Near its end, the lifting arm of a pipe handler changes from a closed box to two bare side plates that run on to a 70 mm pivot pin. The part thickens the outer side plate at that change. The plate is 12 mm thick and 200 mm deep. Measured back from the pin's axis, the box's flanges stop at 200 mm, and a boss of 130 mm diameter surrounds the pin. The pin loads this side plate with about 9 kN across the arm's length, rising from little to full once per lift. It is outdoors, on the arm's flat outer face. Two arms a machine make 24 a year.

Strength alone doesn't ask for much: 9 kN × 200 mm on the 12 mm side plate gives 22 N/mm² where the flanges stop. But the flange welds end there, and a weld end is where a crack would start, so extra thickness is worth having at that line.

The doubler is 6 mm S355, 300 × 150 mm, which makes 18 mm together with the side plate. It sits with its middle 248 mm from the pin. It then crosses the line where the flanges end, with 198 mm behind it and 102 mm ahead, and stops 33 mm short of the boss. At that line it also stops 25 mm short of the side plate's upper and lower edges, where the flange welds lie. Their ends therefore stay on 12 mm plate, and gain only because the doubler shares the bending: with its slot left out of the sum, 22 N/mm² falls to about 19 N/mm². Corner radii of 25 mm let the edge weld run round without a stop.

A plate this wide, welded only at its edge, would be loose in the middle. Two slots of 90 × 50 mm, 68 mm each side of the centre, allow welds there too. It is laser-cut, slots included, and painted with the arm.

The model, in CadQuery:

```python
"""Head doubler. The origin is the middle of one face, 248 mm from the pin's axis; x runs along the arm, y across its depth."""

import cadquery as cq

SIDES = (-1, 1)
V_WALL = 6

thickness = V_WALL


def plug_slot(x, y):
    """For a weld in the middle of a lap."""
    return (
        cq.Workplane("XY")
        .box(90, 50, thickness, centered=(True, True, False))
        .edges("|Z")
        .fillet(24)
        .translate((x, y, 0))
    )


piece = (
    cq.Workplane("XY")
    .box(300, 150, thickness, centered=(True, True, False))
    .edges("|Z")
    .fillet(25)
)
for k in SIDES:
    piece = piece.cut(plug_slot(k * 68, 0))

result = piece
```
